Design the hub that joins two folding blades to a drone motor, 720 a year. Zero is the motor's top face, on its axis.

- The shaft's head, 14.96 mm across and 2 mm high, stands in the middle.
- Two M4 threads in the motor lie 11 mm either side of the axis.
- The blades pivot 24 mm from the axis, on a line square to those threads. Each turns on a bush with 7 mm spigots, 2.7 mm long, and shoulders 8.3 mm apart. An M5 bolt clamps it, with its head, 9.5 mm across and 2.75 mm high, under the hub. The motor's top face is a boss 30 mm across that widens to 36 mm at its foot, 3 mm down, so the heads have room beside it.
- A flat strap lies across the top of both bushes, under the same M4 screws.
- Each blade's root is 30 mm wide, round about its pivot, then straight-sided to 18 mm from it.

Each blade pulls outward with 2.2 kN at 6,200 rpm, shared about equally with the strap. Torque peaks at 3.4 N m. The blades should stop about 90 degrees either side of straight out.

At these speeds accuracy matters more than tooling, so the hub is milled from 6061-T6, with its top, outline and all holes in one set-up.

A 5 mm base carries the pivots in 7 mm holes. Its ends are rounded at 11 mm, so the net section is (22 - 7) x 5 = 75 mm², and half of a blade's pull makes 15 MPa.

A centre block rises 8.3 mm above the base, equal to the bushes, so the strap lies flat on all three. The block is 17 mm wide between the blades. That leaves 0.5 mm to their round roots, and their straight flanks meet it about 2 degrees past square: the block is also the stop.

A 15 mm bore centres on the shaft's head. The torque puts 3.4 / 0.022 = 155 N on each M4 screw.

The model, in FreeCAD:

```python
"""Propeller hub. The block between the blades carries the strap, and stops the blades at both ends of their swing."""

import math
import FreeCAD as App
import Part
from FreeCAD import Vector

LEAD_IN = 0.5
BELL_BOSS = 40
SHAFT_HEAD = 15
BLADE_PIVOT = 24
ROOT_R = 15
ROOT_T = 6.5
HUB_BASE, HUB_END_R, HUB_WAIST_R = 5, 11, 16
HUB_BLOCK = (30, 2 * (BLADE_PIVOT - ROOT_R - 0.5))
HUB_SCREW_X, HUB_HOLE = 11, 4.2
SHIM_T = 0.5
BLADE_SPRING = (16, 10.2, 0.2, 0.8)
HUB_GAP = ROOT_T + 2 * SHIM_T + BLADE_SPRING[3]
BLADE_SPIGOT = 7
BLADE_SEAT = BELL_BOSS + HUB_BASE
STRAP_Z = BLADE_SEAT + HUB_GAP


def polar(radius, angle):
    return radius * math.cos(math.radians(angle)), radius * math.sin(math.radians(angle))


def holes(shape, z, spots, d, depth):
    """Round holes from a plane down into the piece."""
    return shape.cut([Part.makeCylinder(d / 2, depth, Vector(x, y, z - depth)) for x, y in spots])


def lead_in(shape, spots, d, width=LEAD_IN):
    return shape.cut([Part.makeCone(d / 2 + width, d / 2 - width, 2 * width, Vector(x, y, 0)) for x, y in spots])


HUB_SCREWS = [(-HUB_SCREW_X, 0), (HUB_SCREW_X, 0)]
BLADE_PIVOTS = [(0, BLADE_PIVOT), (0, -BLADE_PIVOT)]
CENTRE = [(0, 0)]


def hub_outline():
    """Round about the shaft and about each pivot, with tangents between."""
    lean = math.degrees(math.asin((HUB_WAIST_R - HUB_END_R) / BLADE_PIVOT))
    (x0, y0), (x1, y1) = polar(HUB_WAIST_R, lean), polar(HUB_END_R, lean)
    y1 += BLADE_PIVOT
    end = BLADE_PIVOT + HUB_END_R
    curves = [
        Part.Arc(Vector(x0, -y0, 0), Vector(HUB_WAIST_R, 0, 0), Vector(x0, y0, 0)),
        Part.LineSegment(Vector(x0, y0, 0), Vector(x1, y1, 0)),
        Part.Arc(Vector(x1, y1, 0), Vector(0, end, 0), Vector(-x1, y1, 0)),
        Part.LineSegment(Vector(-x1, y1, 0), Vector(-x0, y0, 0)),
        Part.Arc(Vector(-x0, y0, 0), Vector(-HUB_WAIST_R, 0, 0), Vector(-x0, -y0, 0)),
        Part.LineSegment(Vector(-x0, -y0, 0), Vector(-x1, -y1, 0)),
        Part.Arc(Vector(-x1, -y1, 0), Vector(0, -end, 0), Vector(x1, -y1, 0)),
        Part.LineSegment(Vector(x1, -y1, 0), Vector(x0, -y0, 0)),
    ]
    return Part.Face(Part.Wire([curve.toShape() for curve in curves]))


height = STRAP_Z - BELL_BOSS
outline = hub_outline()
hub = outline.extrude(Vector(0, 0, HUB_BASE))
block = Part.makeBox(*HUB_BLOCK, height - HUB_BASE, Vector(-HUB_BLOCK[0] / 2, -HUB_BLOCK[1] / 2, HUB_BASE))
block = block.common(outline.extrude(Vector(0, 0, height)))
hub = hub.fuse(block).removeSplitter()
hub = holes(hub, height, CENTRE, SHAFT_HEAD, height)
hub = lead_in(hub, CENTRE, SHAFT_HEAD)
hub = holes(hub, height, HUB_SCREWS, HUB_HOLE, height)
hub = holes(hub, HUB_BASE, BLADE_PIVOTS, BLADE_SPIGOT, HUB_BASE)

result = hub
Part.show(result)
```
